This frame rises 60 mm on four ball screws and carries a robot's turntable. Datum: turntable axis and the frame's top. 200 a year, indoors.

- Ball nuts below at (±162, ±182): 25 mm screws, M6 on 51 mm circles. Up to 3.7 kN each in a stop.
- Ball bushings at (±214, ±126): 40 mm bodies, flanges 62 by 8 mm, M5 on 51 mm circles. Stops, 42 mm across, strike their tops.
- Slewing ring on top, 450 mm: twelve M8 on 430 mm, the first at 15°, 6 mm dowels at (±215, 0) whose distance scatters by ±0.45 mm.
- Gearbox from below, 150 mm out at 120°: face 6 mm below datum, 70 mm spigot, 76 mm body, M6 on 85 mm.
- M12 sensor 194 mm out at 72°.
- A 2 mm flag on the front edge at x = 150, M4; its sensors begin at y = -236.
- A fixed motor passes up inside 153 mm radius.
- Walls at x = ±254.

The ring's screws lie 215 mm from the axis and the nuts 244 mm, so the load has only a short way to go sideways. A flat 20 mm plate of 6061 carries it and stays light enough to lift by hand. It measures 502 by 464 mm, 3 mm clear of the walls, and leaves room for the flag in front.

The middle is open to 180 mm radius for the fixed motor, with a lobe of plate left round the gearbox. There a pocket from below leaves a 6 mm web, which puts the gearbox's face at its height. The bushings sit 11 mm deep, so their flanges and the stops take little height above the plate.

One dowel has a round hole. The other has a slot of 8 by 6.04 mm that points at it and gives ±1 mm for the ring's scatter. The blank is laser-cut; seats, hole and slot are milled in one set-up, so they agree.

The model, in FreeCAD:

```python
"""Lift frame."""

import FreeCAD as App
import Part
from FreeCAD import Vector
from math import cos, radians, sin, sqrt

PLATE_T = 20
SCREW_AT = (162, 182)
SCREW_D = 25
NUT_PCD = 51
GUIDE_AT = (214, 126)
BUSHING_D = 40
BUSHING_FLANGE_D = 62
BUSHING_PCD = 51
BUSHING_SINK = 11
CARRIER_Z, CARRIER_X, CARRIER_Y, CARRIER_BORE_R = 255, 251, 232, 180
FLAG_BOLT = 12
FLAG_TAP = 8
LIMIT_X = 150
RING_OUTER_PCD = 430
RING_INNER_PCD = 388
RING_BOLTS = 12
MODULE = 3
RING_TEETH = 120
PINION_TEETH = 20
PINION_ANGLE = 120
PINION_R = MODULE * (RING_TEETH - PINION_TEETH) / 2
PINION_AT = (PINION_R * cos(radians(PINION_ANGLE)), PINION_R * sin(radians(PINION_ANGLE)))
TURN_PILOT = 70
TURN_PCD = 85
TURN_WEB = 6
TURN_POCKET_D = 102
HOME_ANGLE = 72
HOME_AT = (RING_INNER_PCD / 2 * cos(radians(HOME_ANGLE)), RING_INNER_PCD / 2 * sin(radians(HOME_ANGLE)))
DOWEL_D, DRILL_ON = 6, 0.6
DOWEL_SLOT_L, DOWEL_SLOT_W = DOWEL_D + 2, DOWEL_D + 0.04  # of two dowels the first places a piece; the second, in a slot that points at the first, only clocks it
CLEAR = {3: 3.4, 4: 4.5, 5: 5.5, 6: 6.6, 8: 9, 10: 11}  # ISO 273
PITCH = {3: 0.5, 4: 0.7, 5: 0.8, 6: 1, 8: 1.25, 10: 1.5}
LEAD_IN = 0.5


def circle_of(d, count, start=0, about=(0, 0)):
    return [(about[0] + d / 2 * cos(radians(start + 360 * k / count)), about[1] + d / 2 * sin(radians(start + 360 * k / count))) for k in range(count)]


def corners(x, y, about=(0, 0)):
    return [(about[0] + sx * x, about[1] + sy * y) for sx, sy in ((1, -1), (-1, -1), (1, 1), (-1, 1))]


def pair(x, y, about=(0, 0)):
    return [(about[0] + side * x, about[1] + side * y) for side in (1, -1)]


def holes(d, points, z=0, depth=PLATE_T):
    """Upright cylinders that stand on height z."""
    return [Part.makeCylinder(d / 2, depth, Vector(x, y, z)) for x, y in points]


def tapped(d, depth, at, direction):
    """A blind thread from a place into the part, with its run-out."""
    return [
        Part.makeCylinder(d / 2, depth, at, direction),
        Part.makeCylinder(round(d - PITCH[d], 1) / 2, depth + 3 * PITCH[d], at, direction),
    ]


def rounded(points, radius, height):
    """A plate through corners (x, y), its upright edges rounded."""
    outline = Part.makePolygon([Vector(x, y, 0) for x, y in points + points[:1]])
    plate = Part.Face(outline).extrude(Vector(0, 0, height))
    upright = [e for e in plate.Edges if abs(e.BoundBox.ZLength - height) < 1e-3]
    return plate.makeFillet(radius, upright)


def carrier_opening(boss_r, radius):
    """The bore less a round boss about the pinion, its two corners rounded."""
    pinion = Vector(PINION_AT[0], PINION_AT[1], 0)
    u = Vector(cos(radians(PINION_ANGLE)), sin(radians(PINION_ANGLE)), 0)
    v = Vector(-u.y, u.x, 0)
    reach = CARRIER_BORE_R - radius
    along = (reach**2 + PINION_R**2 - (boss_r + radius) ** 2) / (2 * PINION_R)
    across = sqrt(reach**2 - along**2)
    ends = []
    for side in (1, -1):
        centre = u * along + v * (side * across)
        on_bore = centre * (CARRIER_BORE_R / reach)
        on_boss = pinion + (centre - pinion) * (boss_r / (boss_r + radius))
        middle = on_bore + on_boss - centre * 2
        middle.normalize()
        ends.append((on_bore, centre + middle * radius, on_boss))
    (bore_1, mid_1, boss_1), (bore_2, mid_2, boss_2) = ends
    arcs = [
        Part.Arc(bore_1, u * -CARRIER_BORE_R, bore_2),
        Part.Arc(bore_2, mid_2, boss_2),
        Part.Arc(boss_2, u * (PINION_R - boss_r), boss_1),
        Part.Arc(boss_1, mid_1, bore_1),
    ]
    return Part.Face(Part.Wire([arc.toShape() for arc in arcs])).extrude(Vector(0, 0, PLATE_T))


def slot(length, width, at, z, depth):
    """A slot along x that stands on height z."""
    x, y = at
    r = width / 2
    h = length / 2 - r
    a, b = Vector(x - h, y - r, z), Vector(x + h, y - r, z)
    c, d = Vector(x + h, y + r, z), Vector(x - h, y + r, z)
    outline = Part.Wire([
        Part.LineSegment(a, b).toShape(),
        Part.Arc(b, Vector(x + h + r, y, z), c).toShape(),
        Part.LineSegment(c, d).toShape(),
        Part.Arc(d, Vector(x - h - r, y, z), a).toShape(),
    ])
    return Part.Face(outline).extrude(Vector(0, 0, depth))


def seat_edges(part, z, d):
    return [e for e in part.Edges if isinstance(e.Curve, Part.Circle) and abs(e.Curve.Center.z - z) < 1e-6 and abs(2 * e.Curve.Radius - d) < 1e-6]


SCREWS = corners(*SCREW_AT)
GUIDES = corners(*GUIDE_AT)
NUT_SCREWS = [at for screw in SCREWS for at in circle_of(NUT_PCD, 4, 45, screw)]
BUSHING_SCREWS = [at for guide in GUIDES for at in circle_of(BUSHING_PCD, 4, 0, guide)]
RING_OUTER = circle_of(RING_OUTER_PCD, RING_BOLTS, 180 / RING_BOLTS)
RING_DOWELS = circle_of(RING_OUTER_PCD, 2)
TURN_GEARBOX_SCREWS = circle_of(TURN_PCD, 4, 45, PINION_AT)
FLAG_SCREWS = pair(FLAG_BOLT, 0, (LIMIT_X, CARRIER_Z + PLATE_T / 2))
NUT_SINK, BUSHING_RECESS, FRAME_SEAT = 7, BUSHING_FLANGE_D + 1, 10


def make_lift_frame():
    """Rides on the four ball nuts and carries the slewing ring with its drive.
    z = 0 is its underside; the brief's datum, its top, lies at z = 20."""
    quarter = [(CARRIER_X, CARRIER_Y - 85), (CARRIER_X - 70, CARRIER_Y)]
    half = [(x, -y) for x, y in quarter[::-1]] + quarter
    frame = rounded(half + [(-x, -y) for x, y in half], 30, PLATE_T)
    frame = frame.cut(carrier_opening(TURN_POCKET_D / 2 + 12, 12))

    through = holes(SCREW_D + 3, SCREWS)
    through += holes(BUSHING_D, GUIDES)
    through += holes(5, BUSHING_SCREWS)
    through += holes(8, RING_OUTER)
    through += holes(12, [HOME_AT])
    through += holes(TURN_PILOT, [PINION_AT])
    through += holes(CLEAR[6], TURN_GEARBOX_SCREWS)
    through += holes(CLEAR[6], NUT_SCREWS)
    frame = frame.cut(through)

    seats = holes(DOWEL_D, RING_DOWELS[:1], PLATE_T - FRAME_SEAT, FRAME_SEAT)
    seats.append(slot(DOWEL_SLOT_L, DOWEL_SLOT_W, RING_DOWELS[1], PLATE_T - FRAME_SEAT, FRAME_SEAT))
    seats += holes(11, NUT_SCREWS, PLATE_T - NUT_SINK, NUT_SINK)
    seats += holes(BUSHING_RECESS, GUIDES, PLATE_T - BUSHING_SINK, BUSHING_SINK)
    seats += holes(TURN_POCKET_D, [PINION_AT], 0, PLATE_T - TURN_WEB)
    frame = frame.cut(seats)

    drill = FRAME_SEAT + DRILL_ON
    frame = frame.cut(holes(DOWEL_D - 0.2, RING_DOWELS[:1], PLATE_T - drill, drill))
    for x, z in FLAG_SCREWS:
        for tool in tapped(4, FLAG_TAP, Vector(x, -CARRIER_Y, z - CARRIER_Z), Vector(0, 1, 0)):
            frame = frame.cut(tool)
    frame = frame.removeSplitter()
    return frame.makeChamfer(LEAD_IN, seat_edges(frame, PLATE_T - BUSHING_SINK, BUSHING_D))


result = make_lift_frame()
Part.show(result)
```
